A floor scrubber's wiper has two rubber blades under a curved steel plate, and this part backs the front one. The blade lies on its forward face along a radius of 1,275 mm, centred ahead of the machine; it is 4 mm thick and held by a 1.5 mm clamping strip and six M5 x 12 screws, 12 mm below the plate's underside, at 3.5, 10.5 and 17.5 degrees to each side of the middle. The plate is 880 mm wide and works 44 mm above the floor, the blade needs at least 15 mm of free rubber to bend, and everything is wet with dirty detergent. 300 a year.

The wall has to hold the blade to an even curve and take six threads, in dirty water. Stainless 304, 5 mm thick, does both: it gives an M5 screw a full diameter of thread, and strip, blade and wall add up to 10.5 mm, so the 12 mm screws engage right through.

I laser-cut a straight strip with its holes and roll it to 1,275 mm inside, which is the face the blade lies on. It is then welded under the plate. The strip is 26 mm high, so in work its lower edge stays 18 mm off the floor and leaves the rubber room to bend.

The ends stop 1 to 3 mm short of the plate's 440 mm half width, so they don't stand out past it. The screws are 7 degrees apart, about 156 mm, with the clamping strip spreading their force between them.

CAD program (build123d, mm):

```python
"""Front wall. Its curve is centred on the z axis, with y forward. The plate's underside is at z = 72, and the floor in work at z = 28."""

import math
from build123d import *

BEAM_Z = 72
BEAM_WALL = 5
BEAM_HALF = 440
REAR_R = 900
FRONT_R = 1275
REAR_WALL_ARC, FRONT_WALL_ARC = (2 * math.degrees(math.asin((BEAM_HALF - 3) / r)) for r in (REAR_R, FRONT_R))
FRONT_SCREWS, BLADE_SCREW_Z = (-17.5, -10.5, -3.5, 3.5, 10.5, 17.5), 60
X, Y, Z = Vector(1, 0, 0), Vector(0, 1, 0), Vector(0, 0, 1)


def at(point, axis=Z, x=None):
    """A place whose z points along axis."""
    axis = Vector(axis).normalized()
    x = Vector(x) if x is not None else (Y if abs(axis.X) > 0.9 else X)
    return Plane(Vector(point), x - axis * x.dot(axis), axis).location


def outline(points, radius=0):
    """A polygon with rounded corners; a point's third number is its own radius."""
    with BuildSketch() as sketch:
        flat = [p[:2] for p in points]
        turn = sum(a[0] * b[1] - a[1] * b[0] for a, b in zip(flat, flat[1:] + flat[:1]))
        Polygon(*(flat if turn > 0 else flat[::-1]), align=None)
        for p in points:
            if r := p[2] if len(p) > 2 else radius:
                fillet(sketch.vertices().sort_by_distance((p[0], p[1], 0))[0], r)
    return sketch.sketch


def oblong(u0, u1, v0, v1, radius=0):
    return outline([(u0, v0), (u1, v0), (u1, v1), (u0, v1)], radius)


def band(radius, t, z, arc, toward):
    """A rolled strip about z, outside radius, spread over arc about the direction toward."""
    revolve(Rot(0, 0, toward - arc / 2) * (Plane.XZ * oblong(radius, radius + t, *z)), Axis.Z, arc)


def spokes(radius, z, angles, toward, way=1):
    """Places on a circle about z that look outward (way 1) or inward."""
    return [Rot(0, 0, toward + a) * at((radius, 0, z), X * way) for a in angles]


def pierce(places, d, depth):
    with Locations(*places):
        Cylinder(d / 2, 2 * depth, mode=Mode.SUBTRACT)


radius = FRONT_R
t = BEAM_WALL
z = (46, BEAM_Z)
arc = FRONT_WALL_ARC
screws = FRONT_SCREWS
hole = 5
notches = 0

with BuildPart() as part:
    band(radius, t, z, arc, -90)
    if screws:
        pierce(spokes(radius, BLADE_SCREW_Z, screws, -90), hole, 8)
    if notches:  # this wall has none
        with Locations(*spokes(radius, z[0], [arc * ((k + 0.5) / notches - 0.5) for k in range(notches)], -90)):
            Box(8, 20, 16, mode=Mode.SUBTRACT)

result = part.part
```
